This part takes a small motor's drive and turns a toy's propeller about a 2 mm shaft. Datum: the top of a thrust washer on that shaft, heights upward.

- Bearings: two, 2 x 4 x 2 mm, pressed into this part, with outer end faces at 0 and 7.0.
- Pinion: 11 teeth, module 0.3, 20°, shift +0.35, tip diameter 4.0; axis 6.75 mm away; teeth from -0.4 to 2.2.
- Propeller: hub from 2.2 to 7.0, pressed on this part; bore 6.25 mm with two flats 5.55 apart.
- Fixed pod below: a boss 6.1 mm across reaches up to -0.7, pads at radius 4.3 up to -0.95.
- Torque here: 2.3 mN m running, 7.5 stalled; about 15,700 rpm against the pod.
- Reduction: about 3 to 1. No lubrication by the user.
- 500,000 a year.

The centre distance fixes the teeth: 2 x 6.75 / 0.3 = 45, less the pinion's 11, leaves 34 and a ratio of 3.09. A shift of -0.35 answers the pinion's. Stalled, the teeth carry 7.5 / 5.1 = 1.5 N on a face 1.6 mm wide. Acetal runs dry and moulds accurately, so wheel and sleeve are one piece.

The teeth lie from 0.6 to 2.2. Below them a short nose, 6.3 mm across, keeps them well off the pod. Above, the sleeve is 6.3 mm with flats 5.6 apart: 0.05 mm of press in the propeller's bore, while the flats take the torque.

Each end has a seat 3.96 mm across and 2 deep for a 4 mm bearing, with a lead-in. Between them the bore narrows to 3.4 mm, and these shoulders stop the bearings. Putting them at the ends spaces their centres 5 mm apart against tilting. The wall over the flats is 0.8 mm.

The part in FreeCAD (millimetres):

```python
"""Gear wheel. It runs on the 2 mm shaft, on a ball bearing at each end of its bore."""

import math
import FreeCAD as App
import Part
from FreeCAD import Vector

BEARING_W = 2
BEARING_SEAT = 3.96
MODULE, PRESSURE_ANGLE, SHIFT, BACKLASH = 0.3, 20, 0.35, 0.1
WHEEL_TEETH = 34
WHEEL_TIP_R, WHEEL_W, WHEEL_NOSE = 5.3, 1.6, 0.6
DRIVE_D = 6.3
DRIVE_FLATS = 5.6
WHEEL_BORE = 3.4
PROP_HUB_H = 4.8


def polar(r, angle):
    return Vector(r * math.cos(math.radians(angle)), r * math.sin(math.radians(angle)), 0)


def section(points):
    """A closed outline."""
    corners = [Vector(x, 0, z) for x, z in points]
    return Part.Face(Part.makePolygon(corners + corners[:1]))


def gear(teeth, shift, tip, width):
    """Involute spur teeth, one of them on x."""
    alpha, pitch = math.radians(PRESSURE_ANGLE), MODULE * teeth / 2
    base, root = pitch * math.cos(alpha), pitch - MODULE * (1.25 - shift)
    thickness = MODULE * (math.pi / 2 + 2 * shift * math.tan(alpha)) - BACKLASH / 2

    def flank(r, side, tooth):
        roll = math.acos(min(base / r, 1))
        half = thickness / (2 * pitch) + math.tan(alpha) - alpha - math.tan(roll) + roll
        return polar(r, tooth * 360 / teeth + side * math.degrees(half))

    radii = (base, (base + tip) / 2, tip)
    outline = []
    for k in range(teeth):
        outline += [
            Part.LineSegment(flank(root, -1, k), flank(base, -1, k)),
            Part.Arc(*[flank(r, -1, k) for r in radii]),
            Part.LineSegment(flank(tip, -1, k), flank(tip, 1, k)),
            Part.Arc(*[flank(r, 1, k) for r in reversed(radii)]),
            Part.LineSegment(flank(base, 1, k), flank(root, 1, k)),
            Part.LineSegment(flank(root, 1, k), flank(root, -1, k + 1)),
        ]
    face = Part.Face(Part.Wire([curve.toShape() for curve in outline]))
    solid = face.extrude(Vector(0, 0, width))
    # the upright edges at the foot of the teeth
    feet = [e for e in solid.Edges
            if abs(e.CenterOfMass.z - width / 2) < 1e-4
            and math.hypot(e.CenterOfMass.x, e.CenterOfMass.y) < root + 0.01]
    return solid.makeFillet(MODULE / 4, feet)


def drive_section():
    """Round with two flats: it carries the torque from wheel to propeller."""
    r, y = DRIVE_D / 2, DRIVE_FLATS / 2
    x = math.sqrt(r ** 2 - y ** 2)
    flats = [
        Part.Arc(Vector(x, -y, 0), Vector(r, 0, 0), Vector(x, y, 0)),
        Part.LineSegment(Vector(x, y, 0), Vector(-x, y, 0)),
        Part.Arc(Vector(-x, y, 0), Vector(-r, 0, 0), Vector(-x, -y, 0)),
        Part.LineSegment(Vector(-x, -y, 0), Vector(x, -y, 0)),
    ]
    return Part.Face(Part.Wire([curve.toShape() for curve in flats]))


web, top = WHEEL_NOSE + WHEEL_W, WHEEL_NOSE + WHEEL_W + PROP_HUB_H
seat, bore = BEARING_SEAT / 2, WHEEL_BORE / 2

nose = Part.makeCylinder(DRIVE_D / 2, WHEEL_NOSE)
teeth = gear(WHEEL_TEETH, -SHIFT, WHEEL_TIP_R, WHEEL_W).translated(Vector(0, 0, WHEEL_NOSE))
drive = drive_section().translated(Vector(0, 0, web)).extrude(Vector(0, 0, PROP_HUB_H))
drive = drive.makeChamfer(0.2, [e for e in drive.Edges if abs(e.CenterOfMass.z - top) < 1e-4])
wheel = nose.multiFuse([teeth, drive]).removeSplitter()

hollow = section([(0, 0), (seat + 0.15, 0), (seat, 0.3), (seat, BEARING_W), (bore, BEARING_W), (bore, top - BEARING_W), (seat, top - BEARING_W),
                  (seat, top - 0.3), (seat + 0.15, top), (0, top)]).revolve(Vector(0, 0, 0), Vector(0, 0, 1), 360)
wheel = wheel.cut(hollow)

result = wheel
Part.show(result)
```
